- Main part of a model aircraft's right wing; it comes off for repair. 50 a year, and every gram counts.
- Datum: x to the pilot's left from the centre line, y aft from the nose, z up from the belly.
- Centre section at x = -91: wing section y 136 to 302, 16.5 mm thick. A 6 mm tube at y 172, z 18 reaches x = -230. Lips 0.55 mm inside the outline enter 2.5 mm at y 195–216 and 221–255. A tab with an M2 thread at x -95.5, y 159.5 has its underside at z 12.7.
- Servo arm: turns ±23° about y 188, z 17.7, at x = -105; rod hole 11.5 mm out.
- Elevon: hinge line from (-91, 266, 15.2) to (-280, 222, 15.2), nose radius 4.1 to 3.3 mm, ±20°, inner end at x = -93.5. This panel holds its 2 mm pin. At the inner end a horn 2 mm thick rises 17.5 mm above the hinge line; it swings forward over this panel as the trailing edge rises.
- Wing tip at x = -280: y 124 to 251, 12 mm thick; 2 mm dowels at (y 141, z 17) and (y 194, z 16.4).
- Lift: 5.7 N on panel and tip, spread evenly to x = -320.
- Dry, 5 to 35 °C.

Weight decides this part: foaming PLA at 0.56 g/cm³, with a skin one bead (0.45 mm) thick. It prints standing on its root, so lift pulls across the layers. The tube, in its sleeve, carries that load to x = -230. Farther out only about 100 N·mm remains, under 1 MPa in the skin.

Spanwise webs keep the thin skins apart, and the rearmost closes the panel ahead of the elevon. The elevon's bed leaves 0.5 mm round its nose.

At the root, a 2 mm rib holds the hinge pin in a 2.05 mm hole, with a small collar for the elevon to run on. A solid 2 mm pad under the tab takes one countersunk M2 screw from below.

The servo arm rises through the upper skin, so a slot 34 mm long opens it, with a neck to the root. The lower skin has the same slot. At the outer end the rim thickens to 1.3 mm and carries lips that enter the tip.

CAD program (CadQuery, mm):

```python
"""Right panel."""

import math
import cadquery as cq

SKIN = 0.45  # one bead: wing, fins and tail
GLUE = 0.1  # play to each side in a glued or pushed seat
PIN_D, PIN_L = 2, 10  # alignment pins
PIN_HOLE, PIN_DEEP = PIN_D + 2 * GLUE, PIN_L / 2 + 0.4
ROOT_X, PANEL_X = 91, 280
ROOT_LE, ROOT_CHORD, ROOT_THICK = 136, 166, 16.5
OUTER_LE, OUTER_CHORD, OUTER_THICK = 124, 127, 12
WING_Z, TRAILING_EDGE = 14.5, 1.0  # height and thickness of the trailing edge
CAMBER, REFLEX_AT, INCIDENCE = 0.11, 0.9, 0.012
WEBS = [(155, 141), (218, 194)]  # spanwise webs: y at the root and at the outer end
WEB_SEAM = (0.5, 0.2)  # width and depth of the seam along the top of the front web
SPAR_Y = 172
SPAR_Z = 18
SPAR_D = 6
SPAR_L = 460
SLEEVE_END = SPAR_L / 2 + 3
LEAD_IN = 0.4
TAB_X = 95.5
TAB_W = 7
PAD_T = 2
SCREW_HOLE = 2.3
SUNK_HEAD = 4.7
TIP_PINS = [cq.Vector(PANEL_X, WEBS[0][1], 17), cq.Vector(PANEL_X, WEBS[1][1], 16.4)]  # one on each web
TIP_LIPS, TIP_LIP_OUT, TIP_RIM = [(147, 183), (200, 213)], 1.8, 1.3  # stretches of the panel's lip that enters the tip, and the rim that they stand on
HINGE_Z, HINGE_Y, NOSE_R = 15.2, (266, 222), (4.1, 3.3)
HINGE_D = 2
RUNNING = 0.05
END_PLAY = 0.2
HINGE_LUG, HINGE_LUG_Y, HINGE_COLLAR = 2, 256, (3.6, 0.3)  # the panel's root rib holds the pin, so that a wing comes off whole
COVE_GAP = 0.5
HORN_X = ROOT_X + HINGE_LUG + HINGE_COLLAR[1] + END_PLAY
HINGE_WAY = cq.Vector(PANEL_X - ROOT_X, HINGE_Y[1] - HINGE_Y[0], 0).normalized()
JOINT_Y = 156
TAIL_Y = 341
SERVO_Y = 188
SERVO_UP = 6.8
SERVO_COLLAR_H = 4
SPLINE_H = 3
ARM_T = 1.5
ARM_TOP = SERVO_UP + SERVO_COLLAR_H + SPLINE_H + 1.2
ARM_X = ROOT_X + ARM_TOP - ARM_T / 2
SLOT_L, SLOT_W, NECK_W = 34, 9, 9.5  # the arm's slot through both skins of the panel, and its neck to the root
SLOT_ARCH = (3.8, 9, 5.3)  # its outer side closes in a flat point


def spread(a, b, count):
    """Stations from a to b."""
    return [a + (b - a) * k / (count - 1) for k in range(count)]


def along_span(x, root, outer):
    return root + (outer - root) * (x - ROOT_X) / (PANEL_X - ROOT_X)


def prism(outline, start, end):
    """An upright prism over an outline, from start to end."""
    return cq.Workplane("XY", origin=(0, 0, start)).polyline(outline).close().extrude(end - start)


def block(x0, x1, y0, y1, z0, z1):
    return cq.Workplane("XY").box(x1 - x0, y1 - y0, z1 - z0, centered=False).translate((x0, y0, z0))


def half_thickness(u, thick):
    """Four-digit thickness form, at the share u of the chord."""
    return 5 * thick * (0.2969 * math.sqrt(u) - 0.126 * u - 0.3516 * u ** 2 + 0.2843 * u ** 3 - 0.1036 * u ** 4) + TRAILING_EDGE / 2 * u


def wing_height(u, chord, thick, side):
    """z of the upper (1) or lower (-1) surface."""
    return WING_Z + chord * (1 - u) * (INCIDENCE + CAMBER * u * (REFLEX_AT - u)) + side * half_thickness(u, thick)


def aerofoil(chord, thick, wall, end):
    """Points (along, across) from the tail under the section, round its nose and back over it."""
    def point(u, side):
        a, b = (cq.Vector(v * chord, wing_height(v, chord, thick, side), 0) for v in (max(u - 1e-5, 0), u + 1e-5))
        way = (b - a).normalized() if u else cq.Vector(0, side, 0)
        return u * chord + side * wall * way.y, wing_height(u, chord, thick, side) - side * wall * way.x
    shares = [end * (1 - math.cos(t)) / (1 - math.cos(2)) for t in spread(0, 2, 13)]
    return [point(u, -1) for u in shares[:0:-1]] + [point(u, 1) for u in shares]


def wing_section(x, le, chord, thick, wall, end):
    points = [cq.Vector(x, le + y, z) for y, z in aerofoil(chord, thick, wall, end)]
    curve = cq.Edge.makeSpline(points, parameters=[float(k) for k in range(len(points))])
    return cq.Wire.assembleEdges([curve, cq.Edge.makeLine(curve.endPoint(), curve.startPoint())])


def panel_core(*stations):
    """The panel's shape less a wall that changes along the span; each station is x and the wall there."""
    sections = [wing_section(x, along_span(x, ROOT_LE, OUTER_LE), along_span(x, ROOT_CHORD, OUTER_CHORD),
                             along_span(x, ROOT_THICK, OUTER_THICK), wall, 0.85) for x, wall in stations]
    return cq.Workplane(obj=cq.Solid.makeLoft(sections, len(stations) > 2))


def panel_loft(x0, x1, wall=0.0):
    return panel_core((x0, wall), (x1, wall))


def hinge_point(x):
    return cq.Vector(x, along_span(x, *HINGE_Y), HINGE_Z)


def cove():
    """What the elevon takes out of the panel: a round bed, and all that lies behind its two lips."""
    ends = (ROOT_X - 5, PANEL_X + 5)
    circles = [cq.Workplane("YZ", origin=hinge_point(x)).circle(along_span(x, *NOSE_R) + COVE_GAP).val() for x in ends]
    bed = cq.Workplane(obj=cq.Solid.makeLoft(circles))
    lips = [(x, hinge_point(x).y - 0.65 * along_span(x, *NOSE_R)) for x in ends]
    return [bed, prism([*lips, (ends[1], TAIL_Y), (ends[0], TAIL_Y)], 0, 40)]


AFT, UP, LEFT = cq.Vector(0, 1, 0), cq.Vector(0, 0, 1), cq.Vector(1, 0, 0)


def under_panel(x, y):
    le, chord = along_span(x, ROOT_LE, OUTER_LE), along_span(x, ROOT_CHORD, OUTER_CHORD)
    return cq.Vector(x, y, wing_height((y - le) / chord, chord, along_span(x, ROOT_THICK, OUTER_THICK), -1))


WING_SCREW = under_panel(TAB_X, JOINT_Y + TAB_W / 2) + UP * 0.15
TAB_Z = WING_SCREW.z + PAD_T


def sunk_hole(head, depth):
    """For a countersunk M2 screw that goes in from below."""
    r, mouth = SCREW_HOLE / 2, SUNK_HEAD / 2
    half = [(0, -1), (mouth, -1), (mouth, -0.1), (r, mouth - r - 0.1), (r, depth), (0, depth)]
    return cq.Workplane("XZ", origin=head).polyline(half).close().revolve(360, (0, 0, 0), (0, 1, 0))


def pin_hole(joint, d=PIN_HOLE, depth=PIN_DEEP):
    """The socket of an alignment pin, to both sides of a joint face, with a lead-in at each mouth."""
    r = d / 2
    half = [(depth, 0), (depth, r - 0.3), (depth - 0.3, r), (0.4, r), (0.1, r + 0.3)]
    outline = half + [(-x, y) for x, y in half[::-1]]
    return cq.Workplane("XZ", origin=joint).polyline(outline).close().revolve(360, (0, 0, 0), (1, 0, 0))


def grown_boss(root, foot, length, d):
    """A boss that grows out of a wall at root, so that it prints without support, and is d across from foot on."""
    circles = [cq.Wire.makeCircle(r, at, LEFT) for at, r in ((root, 0.3), (foot, d / 2), (foot + LEFT * length, d / 2))]
    return cq.Workplane(obj=cq.Solid.makeLoft(circles, True))


def spar_bore(start, end, wall=0.0):
    """Along the spar, with a lead-in at its start; with a wall, the sleeve round it."""
    r = SPAR_D / 2 + GLUE + wall
    outline = [(start - 1, 0), (start - 1, r + LEAD_IN), (start, r + LEAD_IN), (start + 2 * LEAD_IN, r), (end, r), (end, 0)]
    return cq.Workplane("XY", origin=(0, SPAR_Y, SPAR_Z)).polyline(outline).close().revolve(360, (0, 0, 0), (1, 0, 0))


def along_hinge(x0, x1, d):
    """A round about the hinge line, whose ends lie square to the span."""
    rod = cq.Solid.makeCylinder(d / 2, (x1 - x0) / HINGE_WAY.x + 2 * d, hinge_point(x0) - HINGE_WAY * d, HINGE_WAY)
    return cq.Workplane(obj=rod).intersect(block(x0, x1, 0, TAIL_Y, 0, 40))


def hinge_lead_in(x, d):
    """A countersink where the hinge pin enters a face at x, from the root."""
    reach = 2 * LEAD_IN
    return cq.Workplane(obj=cq.Solid.makeCone(d / 2 + 1.5 * LEAD_IN, d / 2 - 0.1, 2 * reach,
                                              hinge_point(x) - HINGE_WAY * (0.6 * reach), HINGE_WAY))


def span_web(y_root, y_outer, end=PANEL_X + 5, thick=SKIN, low=0):
    """An upright web from the root outward."""
    line = [(x, along_span(x, y_root, y_outer)) for x in (ROOT_X - 5, end)]
    return prism([(x, y - thick / 2) for x, y in line] + [(x, y + thick / 2) for x, y in line[::-1]], low, 40)


def tip_lips():
    """Stretches of a lip on the panel's outer rim; they enter the tip, and their edge leads in."""
    seat, end = SKIN + 1.5 * GLUE, PANEL_X + TIP_LIP_OUT
    core = panel_core((PANEL_X - 0.5, seat), (end - 0.6, seat), (end, seat + 0.25))
    return [core.intersect(block(PANEL_X - 1, end + 1, y0, y1, 0, 40)) for y0, y1 in TIP_LIPS]


def hinge_lug():
    """The panel's root rib, from behind the lips round the hinge pin, and the collar that the elevon runs on."""
    axis, r = hinge_point(ROOT_X), NOSE_R[0]
    return (
        cq.Workplane("YZ", origin=axis)
        .circle(r - 0.2)
        .extrude(HINGE_LUG)
        .union(block(ROOT_X, ROOT_X + HINGE_LUG, HINGE_LUG_Y, axis.y, axis.z - 2 * r, axis.z + 2 * r))
        .union(along_hinge(ROOT_X, ROOT_X + HINGE_LUG + HINGE_COLLAR[1], HINGE_COLLAR[0]))
    )


def crossing(f, low, high):
    """Where f changes its sign between low and high."""
    rising = f(high) > 0
    for _ in range(60):
        mid = (low + high) / 2
        if (f(mid) > 0) == rising:
            high = mid
        else:
            low = mid
    return (low + high) / 2


def arm_slot():
    """Outline of the slot about the middle of its ellipse, with the neck's corners rounded."""
    a, b, neck, r = SLOT_W / 2, SLOT_L / 2, NECK_W / 2, 2.5
    inner, rise, peak = SLOT_ARCH
    root = -2 * (ARM_X - 1 - ROOT_X)

    def point(t):  # t runs from the aft end of the ellipse toward the root
        return cq.Vector(-a * math.sin(t), b * math.cos(t), 0)

    def round_centre(t):
        p = point(t)
        return p + cq.Vector(p.x / a ** 2, p.y / b ** 2, 0).normalized() * r

    def arc(t0, t1):
        return cq.Edge.makeEllipse(b, a, xdir=AFT, angle1=math.degrees(t0), angle2=math.degrees(t1))

    bend = crossing(lambda t: round_centre(t).y - neck - r, 0, math.pi / 2)
    arch = crossing(lambda t: point(t).x - peak + (peak - inner) * point(t).y / rise, -math.pi / 2, -math.acos(rise / b))
    x = round_centre(bend).x
    corners = [cq.Vector(x, neck, 0), cq.Vector(root, neck, 0), cq.Vector(root, -neck, 0), cq.Vector(x, -neck, 0)]
    tip = cq.Vector(peak, 0, 0)
    return cq.Wire.assembleEdges([
        arc(arch, 0),
        arc(0, bend),
        cq.Edge.makeTangentArc(corners[0], LEFT, point(bend)),
        *(cq.Edge.makeLine(p, q) for p, q in zip(corners, corners[1:])),
        cq.Edge.makeTangentArc(corners[3], LEFT, point(math.pi - bend)),
        arc(math.pi - bend, math.pi - arch),
        cq.Edge.makeLine(point(math.pi - arch), tip),
        cq.Edge.makeLine(tip, point(arch)),
    ])


def make_left_panel():
    seam_w, seam_deep = WEB_SEAM
    lug = hinge_lug()

    room = panel_core((ROOT_X - 1, SKIN), (PANEL_X - 2.5, SKIN), (PANEL_X - 0.8, TIP_RIM), (PANEL_X + TIP_LIP_OUT + 1, TIP_RIM))
    rear_web = [y - r - COVE_GAP - SKIN for y, r in zip(HINGE_Y, NOSE_R)]
    for ends in [*WEBS, rear_web]:
        room = room.cut(span_web(*ends))
    room = (
        room.cut(span_web(SPAR_Y, SPAR_Y, SLEEVE_END))
        .cut(lug)
        .cut(span_web(*WEBS[0], thick=seam_w + 2 * SKIN, low=SPAR_Z)
             .cut(panel_loft(ROOT_X - 6, PANEL_X + 6, SKIN + seam_deep + 0.1)))  # under the seam
        .cut(spar_bore(ROOT_X, SLEEVE_END, SKIN))  # the spar's sleeve
        .cut(block(ROOT_X - 5, TAB_X + TAB_W / 2 + 1, WEBS[0][0] - 2, JOINT_Y + TAB_W + 1, 0, TAB_Z))  # the pad of the wing's screw
    )
    for web, pin in zip(WEBS, TIP_PINS):
        root = cq.Vector(PANEL_X - 16, along_span(PANEL_X - 16, *web), pin.z)
        room = room.cut(grown_boss(root, pin - LEFT * 6.5, 8, 5.4))

    panel = panel_loft(ROOT_X, PANEL_X)
    for lip in tip_lips():
        panel = panel.union(lip)
    for part in cove():
        panel = panel.cut(part.cut(lug))
    panel = panel.cut(room)

    horn_way = (  # where the horn swings forward
        cq.Workplane("XY", origin=(ROOT_X + HINGE_LUG, HINGE_Y[0] - 3.2, HINGE_Z + 1))
        .polyline([(0, -4), (3.6, -4), (8.6, 1), (0, 1)])
        .close()
        .extrude(10)
    )
    panel = panel.cut(horn_way)
    panel = panel.cut(span_web(*WEBS[0], thick=seam_w, low=SPAR_Z).cut(panel_loft(ROOT_X - 6, PANEL_X + 6, seam_deep)))  # the seam
    panel = panel.cut(spar_bore(ROOT_X, SLEEVE_END + 1))
    for pin in TIP_PINS:
        panel = panel.cut(pin_hole(pin))
    panel = (
        panel.cut(sunk_hole(WING_SCREW, PAD_T + 1))
        .cut(along_hinge(ROOT_X - 1, HORN_X, HINGE_D + RUNNING))
        .cut(hinge_lead_in(ROOT_X, HINGE_D + RUNNING))
    )

    slot = arm_slot()
    for side in (1, -1):  # the slot for the servo's arm, which spares the spar's sleeve
        cutter = cq.Workplane(obj=cq.Solid.extrudeLinear(slot, [], UP * (side * 10)))
        panel = panel.cut(cutter.translate((ARM_X - 1, SERVO_Y, SPAR_Z + side * (SPAR_D / 2 + 1.5))))
    return panel


result = make_left_panel().mirror("YZ")
```
